In a building-block robot, a child swings an eye on a stalk sideways, and this part stops it. It also ties two blocks together, one behind the other at 8 mm pitch. Both have 4.9 mm holes. Behind a plane 4 mm ahead of the front hole's middle, the front hole's counterbore ends at 0.9 mm and a window behind the rear hole reaches from 15.1 to 16.3 mm. The stalk's pivot is 16 mm to the side, and its link sweeps the space from 0.3 to 7.8 mm ahead of that plane. It leans 10.5° outward at rest and should be stopped about 33° further out, its flank then passing 8 mm from the pivot. A 5 N push on the eye, 40 mm up, arrives as about 18 N. The front end should accept the system's 4.78 mm cross axle. It goes in and out by hand, below 25 N; 200,000 a year.

Fastener and stop can be one piece. A split shank goes through both blocks, and a bush 7.2 mm across and 7.75 mm long stays in front, where its side catches the link at the wanted angle.

The 18 N acts about 4 mm ahead of the plane. The 4.8 mm shank has play at the hole's mouth and is first held at its friction band, 3 mm behind the plane, so the lever is 7 mm and the moment 126 N·mm. The shank is bored and slit there. With the slit lying the weakest way, its section modulus is about 6 mm³ and it sees about 21 MPa, a third of acetal's yield of some 65 MPa. The neck ahead of it is solid, because the shank's bore and the head's cross socket stop short of each other, and sees about 9 MPa.

Acetal suits a snap that is used again and again. A 5.3 mm bead springs into the window, ramped at 25° going in and 30° coming out. Friction bands of 4.98 mm grip in both holes, and slits let bead and bands give. A slot across the head is there to let the cross socket spring too, but as drawn it ends where the socket's gripping land begins, and hardly helps. Before the mould is made, the slot must move 1.6 mm toward the shank, so that its middle lies 2.4 mm ahead of the plane. The piece lies flat in its injection mould, with a slide at each end.

The model, in build123d:

```python
"""Cheek pin. A pin through two layers, with a bush for a head.

It is drawn along Z and then laid along X. z = 0 is the plane 4 mm ahead of the front hole's middle, and the shank runs
toward +Z. The system's other pins have the middle of their collar there; this one has no collar.
"""

import math
from functools import cache
from build123d import *

U = 8.0  # hole pitch
PLAY = 0.2  # between neighbouring blocks
WIDE = 7.5  # a beam, across its holes
PIN = 4.8  # the system's friction pin
PIN_BAND = 4.98
PIN_LIP, LIP_AT = 5.3, 7.43  # the bead at its tip, and how far its crest is from the collar's middle
LIP_LEAD, LIP_RELEASE = 25, 30  # the bead's ramps, to the axis: a pin goes in and comes out with 10 to 20 N
PIN_COLLAR = 6.0
PIN_BORE = 3.1
PIN_SLIT, SLIT_ROOT = 1.2, 2.2
PIN_TIP = U - PLAY / 2  # from the middle of a pin's collar
BORE_END = 1.2  # the shank's bore stops so far behind z = 0
AXLE = 4.78  # the system's cross axle
AXLE_ARM = 1.83
GRIP = 0.02  # a cross hole's land, or a stud socket, is so much smaller than what it holds: 10 to 15 N by hand
AXLE_LAND = 2.8  # the parallel part of a full cross socket; this one, 7.5 deep, keeps 2.3, and an axle's nose leaves 1.6 of it to grip
DRAFT = 0.6
SLOPE = math.tan(math.radians(DRAFT))
X, Y, Z = Vector(1, 0, 0), Vector(0, 1, 0), Vector(0, 0, 1)
CUT, KEEP = Mode.SUBTRACT, Mode.INTERSECT


def at(origin, z=Z, x=None):
    """A place whose Z points along z and whose X along x."""
    z = Vector(z)
    return Location(Plane(origin, x_dir=x or (X if abs(z.X) < 0.5 else Y), z_dir=z))


def turned(*points):
    """A body of revolution about Z, from (radius, z) points."""
    with BuildPart() as body:
        with BuildSketch(Plane.XZ):
            with BuildLine():
                Polyline(*points, close=True)
            make_face()
        revolve(axis=Axis.Z)
    return body.part


def post(x, y, d, root, tip):
    """A drafted round post that has the diameter d at z = root."""
    return Pos(x, y) * turned((0, root), (d / 2, root), (d / 2 - abs(tip - root) * SLOPE, tip), (0, tip))


@cache
def axle_socket(deep=U, grip_at=U - AXLE_LAND):
    """A cross hole that opens at z = 0 and narrows toward +Z; from grip_at on it grips the axle on a parallel land."""
    flare, r, land_end = (grip_at + 0.3) * SLOPE, (AXLE - GRIP) / 2, grip_at + AXLE_LAND
    with BuildPart() as socket:
        for turn in (0, 90):
            with BuildSketch(Plane.XY.offset(-0.3)):
                Rectangle(AXLE + 2, AXLE_ARM - GRIP + 2 * flare, rotation=turn)
            extrude(amount=deep + 0.3, taper=DRAFT)
            with BuildSketch():
                Rectangle(AXLE + 2, AXLE_ARM - GRIP, rotation=turn)
            extrude(amount=min(deep, land_end))
        add(turned((0, -0.3), (r + flare, -0.3), (r, grip_at), (r, land_end), (r - U * SLOPE, land_end + U), (0, land_end + U)), mode=KEEP)
    return socket.part


def pin_shank(layers=1):
    """Outline of a split pin from its collar on: a friction band in each layer, and at the tip a bead that is ramped both ways."""
    r, band, lip, last = PIN / 2, PIN_BAND / 2, PIN_LIP / 2, (layers - 1) * U
    points = [(r, 0.8)]
    for k in range(layers):
        points += [(r, k * U + 2.6), (band, k * U + 3), (band, k * U + 5), (r, k * U + 5.4)]
    crest, lead, release = last + LIP_AT, math.tan(math.radians(LIP_LEAD)), math.tan(math.radians(LIP_RELEASE))
    return points + [(r, crest - (lip - r) / release), (lip, crest), (lip - 0.35 * lead, crest + 0.35), (r - 0.1, last + PIN_TIP)]


def pin_slits(layers=1):
    """The slits that let a pin's bands and bead give; the bead runs out toward its slit, so that it passes the hole."""
    last = (layers - 1) * U
    with BuildPart() as slits:
        with BuildSketch(Plane.XZ):
            for start, end in [(1.4, last + SLIT_ROOT - 1)] * (layers > 1) + [(last + SLIT_ROOT, last + 10)]:
                with Locations((0, (start + end) / 2)):
                    SlotOverall(end - start, PIN_SLIT, rotation=90)
        extrude(amount=4, both=True)
        with BuildSketch(Plane.XY.offset(last + 6.8)):
            Circle(PIN_COLLAR / 2)
            SlotOverall(PIN_LIP + 0.1, PIN + 0.06, mode=CUT)
        extrude(amount=1.7)
    return slits.part


def pin_bore(mouth, end):
    """A pin's bore along Z, drafted from its mouth."""
    return post(0, 0, PIN_BORE, mouth, end)


def lying(part):
    """A long piece drawn along Z, laid along X, as it lies in its mould."""
    with BuildPart() as laid:
        with Locations(at((0, 0, 0), X, Y)):
            add(part)
    return laid.part


with BuildPart() as pin:
    add(turned((0, -7.9), (3.6, -7.9), (3.6, -6.8), (3.25, -6.5), (3.25, -1.5), (3.6, -1.2), (3.6, -0.15), (PIN / 2, -0.1), *pin_shank(2), (0, U + PIN_TIP)))
    add([pin_bore(U + PIN_TIP, BORE_END), pin_slits(2), Pos(0, 0, PLAY / 2 - U) * axle_socket(WIDE)], mode=CUT)
    with Locations((0, 0, -4)):
        Box(1.2, U, 2.6, mode=CUT)

result = lying(pin.part)
```
